Keeps fingers and loose leads out of a pinion that runs along a rack under a moving plate.

- Datum: pinion axis, and the plate's underside as z 0. The rack lies toward +y.
- Pinion: 44 mm over its teeth, which fill z -28 to -8; its hub is above.
- Rack: tooth tips at y 18, z -30 to -10. It slides past along x.
- A flat rail top lies at z -30.
- Fixing from above through the plate, 15 mm thick, with M5 x 30 screws. A reducer's flange covers the plate's top to 35 mm from the axis on every side.
- Travel is slow, up to 62 mm/s. The guard may be knocked but carries no load.
- 15 a year.

The guard sits within millimetres of moving teeth. Acetal is the safe choice: if it is bent into the pinion, it wears and the steel teeth don't. At this number a mould isn't worth making, and a flat shape can be milled from 25 mm plate. It must not be laser-cut: acetal this thick melts and burns, and gives off formaldehyde.

It is a U, 72 mm wide and 73 mm long. The inside follows the pinion at a radius of 26 mm, 4 mm clear of the teeth. The open ends stop at y 15, 3 mm short of the rack. At 25 mm high it leaves 5 mm over the rail, so the lowest 3 mm of the teeth stay uncovered.

The closed end is 32 mm deep. It holds two M5 threads at x +-20, y -48, just outside the reducer's flange, so the guard comes off without touching the drive.

The part in CadQuery (millimetres):

```python
"""Pinion guard."""

import cadquery as cq

MODULE = 2
TEETH = 20
PINION_GUARD = (36, 58, 25)
PINION_GUARD_SCREWS = [(-20, -48), (20, -48)]

half, depth, t = PINION_GUARD
room, mouth = MODULE * (TEETH + 2) / 2 + 4, MODULE * TEETH / 2 - 2.5 * MODULE

guard = (
    cq.Workplane("XY")
    .moveTo(0, (mouth - depth) / 2)
    .rect(2 * half, mouth + depth)
    .extrude(-t)
    .edges("|Z and <Y")
    .fillet(8)
)
guard = (
    guard.moveTo(room, 2 * mouth)
    .lineTo(room, 0)
    .threePointArc((0, -room), (-room, 0))
    .lineTo(-room, 2 * mouth)
    .close()
    .cutBlind(-t)
)
guard = guard.pushPoints(PINION_GUARD_SCREWS).circle(5 / 2).cutBlind(-t)

result = guard
```
